A steering servo for model cars hangs from its upper cover, which also holds the top ends of the gear train. Datum: servo underside (z) and body centre (x), in mm.

Requirements:
- Meet the middle case at z 17. Its deck, 13.14 wide and 33 long, rises to z 18.2 and has two keyways for 1.2 wide keys at x 5.975, cut in to y ±5.68.
- Hold a 10 x 2.5 ball bearing at x -6, underside z 27. A 6 mm shaft passes through; its spline for the horn starts at z 30.4.
- Hold two brass pin seats, 2 long: 2.5 diameter at x 2.225, lower face z 27; 2 diameter at x 9.725, lower face z 24.25, with its 1 mm pin reaching z 27.6.
- Clear wheels up to 12.6 across on these three axes, their tops at z 26.6, 23.65 and 20.3 from the bearing's axis onward.
- Sit on the chassis at z 20.3, on four soft 4.2 mm rubber bushes at 42.4 x 7.5, squeezed in from the ends.
- Take four 1.4 screws from below at (±16.3, ±6), reaching z 23.2.
- Carry 44 N sideways at z 34.
- Offer a flat for a label.

Yearly need: 100,000.

The link's side load enters at the bearing and leaves at the chassis screws, so bearing pocket and lugs belong in one piece. It is moulded in glass-filled nylon. At 44 x 13.7 / 7.5 / 2 = 40 N per screw, the 2.2 mm lugs see about 25 MPa at the root. A 0.3 mm radius blends them into the end walls, above and below. The corner underneath is in tension where the chassis pushes up: left sharp, it would raise that stress threefold or more, while the radius, 0.14 of the lug's thickness, holds it to about twice, or 50 MPa. The lower radius ends at x ±18, 1.1 mm short of the bush holes.

The tool parts at the lower rim and steps up under the lugs, so the end walls below them are drafted the other way.

Outside, a full-width body slopes down to both ends and a narrower hood covers the train; the room inside follows them. The bearing pocket is 0.5% tight and relieved above the inner ring. The seat pockets are 1% tight, in bosses tied together by a rib.

Two ribs on the side walls key into the deck midway between the pins, so a difference in the mouldings' lengths hardly tilts them. Blind pilots 8 mm deep take the screws, which reach 6.2 mm into the cover. The label sits in a framed recess 0.4 mm deep.

CAD program (CadQuery, mm):

```python
"""Top cover."""

from math import radians, tan
import cadquery as cq

case_l, case_w, case_h = 35.6, 15, 30.4
seam_z = 17
corner_r, edge_r, draft_angle = 0.9, 0.2, 0.5
wall, rib_t, inside_r, room_corner_r, shut_off = 1, 0.8, 0.25, 0.5, 3
lead_in = 0.3
cover_l, cover_w, skirt_step = 35.4, 14.8, 0.08
shoulder_z, ledge_z, ledge_x, step_x, step_z, step_r = 26.2, 29.2, 9.3, 10, 28.1, 0.6
hood_w, hood_z, hood_x, hood_slope = 12.8, 29.8, 13.8, 30
boss_d, boss_edge_r, shaft_hole_d = 11.8, 0.35, 6.2
frame_x0, frame_x1, frame_z, frame_rim = 2.4, 11.6, 30.3, 0.6
label_z = 29.9
label_r = 0.5
room_l, room_w, hood_room_l = 33.4, 13.2, 28.4
key_w = 1.2
key_y = 5.8
lug_span, lug_z, lug_t, lug_r, lug_root_r = 48.2, 20.3, 2.2, 0.6, 0.3
mount_pitch_x, mount_pitch_y, mount_d, mount_mouth, mouth_r = 42.4, 7.5, 4.2, 2.8, 0.3
screw_x = 16.3
screw_y = 6
screw_hole_d = 1.6
screw_boss_d = 3.4
pilot_d = 1.2
case_pilot_l = 8


class Gear:
    def __init__(self, module, teeth, shift, tip_d, root_d, backlash):
        self.module, self.teeth, self.shift = module, teeth, shift
        self.tip_d, self.root_d, self.backlash = tip_d, root_d, backlash


first_pinion, second_wheel = Gear(0.25, 12, 0.4, 3.72, 2.44, 0), Gear(0.25, 48, -0.4, 12.34, 11.08, 0.075)
third_pinion, output_wheel = Gear(0.35, 12, 0.35, 5.2, 3.5, 0), Gear(0.35, 35, -0.35, 12.6, 11, 0.065)


def pitch_r(gear):
    return gear.module * gear.teeth / 2


output_x = -6
centre_x = output_x + pitch_r(output_wheel) + pitch_r(third_pinion)
outer_x = centre_x + pitch_r(first_pinion) + pitch_r(second_wheel)
well_z = 17.8
gear_float = 0.2
first_z = 18
second_z = 21
second_h = 3.05
third_z = 21.95
third_h = 4.85


class Pin:
    def __init__(self, d, length, z, hub_d, seat_d, boss_d):
        self.d, self.length, self.z = d, length, z
        self.hub_d, self.seat_d, self.boss_d = hub_d, seat_d, boss_d


centre_pin, outer_pin = Pin(1.5, 13.8, 15, 2.4, 2.5, 4.6), Pin(1, 7.8, 19.8, 2, 2, 3.8)
pin_room = 0.3
seat_h = 2
press_strain = 0.01  # the pin seats are 1% tight in the nylon


class Bearing:
    def __init__(self, name, bore, inner_ring, outer_ring, outside, width, balls):
        self.name, self.bore, self.inner_ring, self.outer_ring = name, bore, inner_ring, outer_ring
        self.outside, self.width, self.balls = outside, width, balls


upper_bearing, upper_bearing_z = Bearing("MR106", 6, 6.9, 8.9, 10, 2.5, 12), 27
pocket_strain = 0.005
ring_relief = 0.1
slope = tan(radians(draft_angle))
label_x, label_l, label_w = (frame_x0 + frame_x1) / 2, frame_x1 - frame_x0 - 2 * frame_rim, hood_w - 2 * frame_rim
key_x = (centre_x + outer_x) / 2
centre_seat_z = third_z + third_h + gear_float
outer_seat_z = second_z + second_h + gear_float
top_seats = [(centre_x, centre_pin, centre_seat_z), (outer_x, outer_pin, outer_seat_z)]
seat_proud = first_z - well_z
screw_places = [(i * screw_x, j * screw_y) for i in (-1, 1) for j in (-1, 1)]
UP = (True, True, False)


def level(z, x=0, y=0):
    return cq.Workplane("XY", origin=(x, y, z))


def rounded_rect(length, width, r):
    return cq.Sketch().rect(length, width).vertices().fillet(r).reset()


def half_section(x, *corners):
    """Half the section of a round feature that stands at x on the centre plane, from (radius, height) pairs."""
    points = [(x, corners[0][1]), *[(x + r, z) for r, z in corners], (x, corners[-1][1])]
    return cq.Workplane("XZ").polyline(points).close()


def drafted(outline, z, height):
    """A level outline drawn up from z, its sides leaning in by the draft; outline is a function of the inset."""
    top = outline(slope * height).moved(cq.Location((0, 0, height)))
    return level(z).placeSketch(outline(0), top).loft(ruled=True)


def room_outline(inset):
    """The inside of the cover: a rectangle less the four screw bosses."""
    length, width = room_l - 2 * inset, room_w - 2 * inset
    reach = screw_boss_d / 2 + inset

    def on_wall(v):
        return min(length / 2 - abs(v.X), width / 2 - abs(v.Y)) < 1e-3

    return (
        cq.Sketch()
        .rect(length, width)
        .rarray(2 * (screw_x + reach), 2 * (screw_y + reach), 2, 2)
        .rect(4 * reach, 4 * reach, mode="s")
        .reset()
        .vertices()
        .filter(lambda v: not on_wall(v))
        .fillet(reach - edge_r)
        .reset()
        .vertices()
        .filter(on_wall)
        .fillet(room_corner_r - inset)
        .reset()
    )


def pilot_hole(depth):
    """The core hole in which a screw forms its thread, with its lead-in."""
    r = pilot_d / 2
    section = half_section(0, (screw_hole_d / 2, 0), (r, lead_in), (r - slope * depth / 2, depth))
    return section.revolve(360, (0, 0), (0, 1))


def shoulder_profile(drop=0.0):
    """Side view of the full-width body, lowered by drop."""
    end = cover_l / 2 + wall
    left = shoulder_z - wall * (ledge_z - shoulder_z) / (cover_l / 2 - ledge_x)
    right = shoulder_z - wall * (step_z - shoulder_z) / (cover_l / 2 - step_x)
    top = [(end, right), (step_x - drop / 2, step_z), (ledge_x - drop / 2, ledge_z), (-ledge_x, ledge_z), (-end, left)]
    return cq.Workplane("XZ").polyline([(-end, 0), (end, 0), *[(x, z - drop) for x, z in top]]).close()


def hood(inset=0.0):
    """The hood with its label frame; with an inset, the room inside it."""
    top, foot = hood_z - inset, shoulder_z - 2 * wall
    x = hood_x - inset * tan(radians(45 - hood_slope / 2))
    run, lean = (top - foot) * tan(radians(hood_slope)), (frame_z - hood_z) * tan(radians(hood_slope / 2))
    frame = [] if inset else [(frame_x1 + lean, top), (frame_x1, frame_z), (frame_x0, frame_z), (frame_x0 - lean, top)]
    side = (
        cq.Workplane("XZ")
        .polyline([(-x - run, foot), (x + run, foot), (x, top), *frame, (-x, top)])
        .close()
        .extrude(case_w, both=True)
    )
    return (
        level(foot)
        .rect(hood_room_l if inset else case_l, hood_w - 2 * inset + 2 * slope * (hood_z - foot))
        .extrude(case_h - foot, taper=draft_angle)
        .intersect(side)
        .edges()
        .filter(lambda e: e.BoundingBox().zmax > top - edge_r)
        .fillet(inside_r if inset else edge_r)
    )


def lug_outline(inset):
    width = cover_w - 2 * slope * (lug_z - seam_z)
    return (
        rounded_rect(lug_span - 2 * inset, width - 2 * inset, lug_r - inset)
        .rarray(mount_pitch_x, mount_pitch_y, 2, 2)
        .circle(mount_d / 2 + inset, mode="s")
        .reset()
        .rarray(lug_span, mount_pitch_y, 2, 2)
        .rect(lug_span - mount_pitch_x, mount_mouth + 2 * inset, mode="s")
        .reset()
        .clean()
        .vertices()
        .filter(lambda v: abs(v.X) > mount_pitch_x / 2 and abs(v.Y) < (mount_pitch_y + mount_d) / 2)
        .fillet(mouth_r - inset)
        .reset()
    )


def lugs():
    return drafted(lug_outline, lug_z, lug_t).edges(">Z").fillet(edge_r)


def under_lugs():
    """The space below both lugs, where the end walls are drafted the other way."""
    x, lean = cover_l / 2 - corner_r - edge_r, (lug_z - seam_z) * tan(radians(shut_off))
    return (
        cq.Workplane("XZ")
        .polyline([(x - lean, seam_z), (2 * case_l, seam_z), (2 * case_l, lug_z), (x, lug_z)])
        .close()
        .extrude(3 * case_w, both=True)
        .mirror("YZ", union=True)
    )


def key():
    """A rib on the cover's side wall, with a lead-in at the seam; it has its size at the seam."""
    grown = slope * (ledge_z - seam_z)
    return (
        level(ledge_z, key_x, key_y + wall)
        .rect(key_w + 2 * grown, 2 * (wall + grown))
        .extrude(seam_z - ledge_z, taper=draft_angle)
        .edges("<Z")
        .chamfer(lead_in)
    )


def gear_room():
    """The room in the top cover, less the keys, the bearing housing, the pin bosses and the rib that ties them."""
    room = (
        drafted(room_outline, seam_z, ledge_z - seam_z)
        .intersect(shoulder_profile(wall).extrude(case_w, both=True))
        .edges()
        .filter(lambda e: e.BoundingBox().zmin > lug_z)
        .fillet(inside_r)
        .union(hood(wall))
        .cut(key())
        .cut(key().mirror("XZ"))
    )
    for x, d, z in [(output_x, upper_bearing.outside + 2 * wall, upper_bearing_z)] + [(x, pin.boss_d, z + seat_proud) for x, pin, z in top_seats]:
        boss = half_section(x, (d / 2, z), (d / 2 + slope * (hood_z - z), hood_z)).revolve(360, (x, 0), (x, 1))
        room = room.cut(boss)
    rib = level(centre_seat_z + lead_in, key_x).box(outer_x - centre_x, rib_t, hood_z - centre_seat_z, centered=UP)
    return room.cut(rib)


def wall_edges(z):
    """Picks the edges at height z where the cover's walls meet the lugs."""

    def picked(e):
        box = e.BoundingBox()
        return abs(e.Center().z - z) < 1e-3 and box.xmax < case_l / 2 and box.xmin > -case_l / 2

    return picked


def lug_roots():
    """The blends between the lugs' upper side and the end walls."""
    top = lug_z + lug_t
    lean = slope * (top - seam_z)
    return (
        level(top)
        .placeSketch(rounded_rect(cover_l - 2 * lean, cover_w - 2 * lean, corner_r - lean))
        .extrude(wall, taper=draft_angle)
        .union(level(top - wall).box(lug_span, 2 * case_w, wall, centered=UP))
        .edges()
        .filter(wall_edges(top))
        .fillet(lug_root_r)
        .intersect(level(top - edge_r).box(case_l + wall, cover_w - 2 * (lean + edge_r), wall, centered=UP))
    )


def lower_lug_roots(skirt):
    """The blends under the lugs, in tension where the chassis pushes up."""
    return (
        skirt.union(level(lug_z).box(lug_span, 2 * case_w, wall, centered=UP))
        .edges()
        .filter(wall_edges(lug_z))
        .fillet(lug_root_r)
        .intersect(level(lug_z + edge_r - wall).box(case_l + wall, cover_w - 2 * (skirt_step + edge_r), wall, centered=UP))
    )


def on_rim(e):
    return abs(e.Center().y) > wall or abs(e.Center().x) > hood_x


cover = (
    level(seam_z)
    .placeSketch(rounded_rect(cover_l, cover_w, corner_r))
    .extrude(case_h - seam_z, taper=draft_angle)
    .intersect(shoulder_profile().extrude(case_w, both=True))
    .edges("|Y")
    .filter(lambda e: e.Center().z > step_z - edge_r)
    .fillet(step_r)
    .edges()
    .filter(lambda e: e.BoundingBox().zmin > lug_z and on_rim(e))
    .fillet(edge_r)
    .cut(under_lugs())
)
skirt = (
    level(lug_z)
    .placeSketch(rounded_rect(cover_l, cover_w - 2 * skirt_step, corner_r))
    .extrude(seam_z - lug_z, taper=draft_angle)
)
cover = cover.union(skirt).union(lugs()).union(lug_roots()).union(lower_lug_roots(skirt)).union(hood())

# Round boss over the output bearing
cover = (
    cover.union(level(hood_z, output_x).circle(boss_d / 2).extrude(case_h - hood_z))
    .edges("%CIRCLE")
    .filter(lambda e: abs(e.radius() - boss_d / 2) < 1e-3 and e.Center().z < case_h - edge_r)
    .fillet(edge_r)
    .edges(">Z")
    .fillet(boss_edge_r)
)

# Label recess
label = level(frame_z, label_x).placeSketch(rounded_rect(label_l, label_w, label_r)).extrude(label_z - frame_z)
cover = cover.cut(label).cut(gear_room())

# Bearing pocket, relieved over the inner ring
r, relief, top = upper_bearing.outside * (1 - pocket_strain) / 2, upper_bearing.outer_ring / 2, upper_bearing_z + upper_bearing.width
pocket = half_section(
    output_x,
    (r + lead_in, upper_bearing_z),
    (r, upper_bearing_z + lead_in),
    (r, top),
    (relief, top),
    (relief, top + ring_relief),
    (shaft_hole_d / 2, top + ring_relief),
    (shaft_hole_d / 2, case_h),
).revolve(360, (output_x, 0), (output_x, 1))
cover = cover.cut(pocket)

# Pockets for the pin seats, and pilots for the case screws
for x, pin, z in top_seats:
    r, mouth, clear = pin.seat_d * (1 - press_strain) / 2, z + seat_proud, (pin.d + pin_room) / 2
    beyond = [(clear, z + seat_h), (clear, pin.z + pin.length + pin_room)] if pin.z + pin.length > z + seat_h else []
    seat = half_section(x, (r + lead_in, mouth), (r, mouth + lead_in), (r, z + seat_h), *beyond)
    cover = cover.cut(seat.revolve(360, (x, 0), (x, 1)))
for x, y in screw_places:
    cover = cover.cut(pilot_hole(case_pilot_l).translate((x, y, seam_z)))

result = cover
```
